The axle of a robot's hub motor stands still, and something must stop it from turning in its aluminium carrier when the motor pushes with up to 36 N m, in either direction. The axle's end is 20 mm across with two flats 16 mm apart; a thread relief 18.4 mm across starts 3.5 mm from the carrier's face. The carrier's flat face has M5 threads 26 mm either side of the axle, on a line parallel to the flats. A lock nut of 32 mm diameter then clamps the piece against that face with 14 kN. Thumb screws with 20 mm heads stand 48 mm either side of the axle and must stay free to turn. Wheels run indoors and may get splashed; 240 pieces a year.

The flats set the material. The motor's 36 N m presses on half of each flat, 6 mm long, with the pressure rising toward its end. That makes 36 / (2 × 0.004) = 4,500 N. The thread relief leaves 3.5 mm of the plate's thickness bearing fully, and on 6 × 3.5 mm that is 214 MPa on average and 429 MPa at the edge. Mild steel would yield there, and so would soft-annealed 42CrMo4, at about 400 MPa. Bought quenched and tempered, with a yield strength of at least 650 MPa, 42CrMo4 holds.

The shape is flat, so it is laser-cut from 5 mm plate, opening included. It is then blackened and oiled against splashes, which leaves the opening's size as cut. The opening is 16.15 mm across the flats, which slides on by hand and leaves about 0.7° of play each way.

Two M5 screws, 52 mm apart, pass the torque on with about 690 N each. The plate is 36 mm wide, so the 32 mm nut bears fully on it. Its rounded ends stop at 35 mm, 3 mm short of the thumb screws' heads.

The model, in OpenSCAD:

```openscad
// Torque plate.

$fn = 96;
eps = 0.01;

CLEARANCE = 5.5;  // M5, ISO 273 medium

AXLE_D = 20;
AXLE_FLATS = 16;
TORQUE_PLATE = [70, 36, 5];
TORQUE_SCREWS = [[26, 0], [-26, 0]];

module slot(length, width) {
    hull()
        for (side = [-1, 1])
            translate([side * (length - width) / 2, 0])
                circle(d = width);
}

module axle_hole() {
    intersection() {
        circle(r = AXLE_D / 2 + 0.2);
        square([2 * AXLE_D, AXLE_FLATS + 0.15], center = true);
    }
}

difference() {
    linear_extrude(TORQUE_PLATE[2])
        slot(TORQUE_PLATE[0], TORQUE_PLATE[1]);

    translate([0, 0, -eps])
        linear_extrude(TORQUE_PLATE[2] + 2 * eps) {
            axle_hole();
            for (p = TORQUE_SCREWS)
                translate(p)
                    circle(d = CLEARANCE);
        }
}
```
